A vacuum pump's controller has a cast aluminium housing. One side wall has a shallow recess for the label that identifies the pump and surrounds its three indicator lights.

Datum: the centre of the recess floor, seen from outside, with X along the recess and Y up.

- Recess: flat, 62.6 mm in X by 34.6 mm in Y, corner radius 5.3 mm, 0.4 mm deep.
- Lights: three round light pipes, 2 mm in diameter, at X = 16, 21 and 26 mm, all at Y = -5.76 mm. They are in place before the label and stand 0.25 mm above the floor.
- The label must not cover the pipes or stand above their ends, and its edge must lie below the surrounding wall.
- It must go in without trimming.
- Surroundings: indoor air, with the wall at up to about 60 °C (estimate). It carries no load.
- Quantity: 4,000 a year.

The three light pipes and the recess together decide how this label sits. Its windows are 2.2 mm across, 0.1 mm clear of each 2 mm pipe all round. The outline is 62 x 34 mm with 5 mm corners, which leaves 0.3 mm to the recess on every side. The pipes therefore locate the label lengthwise, the recess's long sides limit how far it can turn, and it needs no trimming.

It is self-adhesive PET film, which stays flat on a 60 °C wall. At 0.25 mm thick it finishes flush with the pipe ends. Its face lies 0.4 - 0.25 = 0.15 mm below the wall around it, so a passing hand does not catch the edge and peel it.

A steel-rule die cuts the outline and windows together, which keeps the windows true to the edge. The windows are 5 mm apart, so 5 - 2.2 = 2.8 mm of film remains between them. Beside them, 45.9 mm of the length is unbroken for the text.

The model, in build123d:

```python
"""Label."""

from math import cos, radians
from build123d import *

DRAFT = 3
LABEL_W = 34
LABEL_H = 62
LABEL_R = 5
LABEL_Z = 24.75
LABEL_T = 0.25
LAMP_D, LAMP_Z, LAMP_Y = 2, 30.5, [26, 21, 16]
CUT = Mode.SUBTRACT


def label_plan():
    with BuildSketch() as s:
        RectangleRounded(LABEL_H, LABEL_W, LABEL_R)
        with Locations(*[(y, (LABEL_Z - LAMP_Z) / cos(radians(DRAFT))) for y in LAMP_Y]):
            Circle(LAMP_D / 2 + 0.1, mode=CUT)
    return s.sketch


with BuildPart() as p:
    extrude(label_plan(), LABEL_T)

result = p.part
```
